- A window in the back of a machine hood. It keeps people out and lets them see in.
- Opening: 540 wide and 700 high, in an aluminium frame.
- Fixing points: four blocks with M5 threads, 14 mm in from the upright sides and 230 above and below the middle.
- Nothing that moves comes nearer than 150 mm behind it.
- Somebody may lean on it with 100 N.
- The hall's temperature swings by 30 °C over the year.
- 120 a year.

Leaning sets the thickness. Taken as a strip between the left and right screws, 512 apart, a 5 mm acrylic sheet bends about 100 × 512³ / (48 × 3,000 × 7,250) = 13 mm under 100 N. Only four screws hold it, so its sides sag too between the upper and lower ones, 460 apart: 100 × 460³ / (48 × 3,000 × 5,580) = 12 mm. Together that is about 25 mm, at some 5 MPa averaged over the section. That is far from the moving parts. A 3 mm sheet would give about 115 mm and feel flimsy. Glass would be heavier and could shatter over the machine.

Acrylic grows about three times as much as the frame. Over 512 mm and 30 °C the difference is 0.7 mm, so the four holes are 6.5 for M5 screws, which allows 1.5 between a pair. The sheet is 536 × 696, with 2 mm free all round for the same reason.

Laser cutting makes outline and holes in one go and leaves a smooth edge, which matters because cracks in acrylic start at rough ones. Corners have a radius of 2. The sheet is tinted but clear.

CAD program (CadQuery, mm):

```python
"""Rear pane."""

import cadquery as cq

WIDTH = 1300
DECK_Z = 840
HOOD_INSET, PROFILE, HOOD_R, HOOD_Z = 5, 40, 45, 1580
HOOD_X = WIDTH / 2 - HOOD_INSET
POST = HOOD_R + PROFILE
SILL_Z = DECK_Z + PROFILE
OPEN_H = HOOD_Z - SILL_Z
OPEN_X = HOOD_X - POST
PANE_T, PANE_GAP = 5, 2
BLOCK_REACH = 14
REAR_LIGHT = (OPEN_X - PROFILE / 2, OPEN_H, 460)

width, height, screw_pitch = REAR_LIGHT

result = (
    cq.Workplane("XY")
    .rect(width - 2 * PANE_GAP, height - 2 * PANE_GAP)
    .extrude(PANE_T)
    .edges("|Z")
    .fillet(2)
    .faces(">Z")
    .workplane(origin=(0, 0, PANE_T))
    .rarray(width - 2 * BLOCK_REACH, screw_pitch, 2, 2)
    .hole(6.5)
)
```
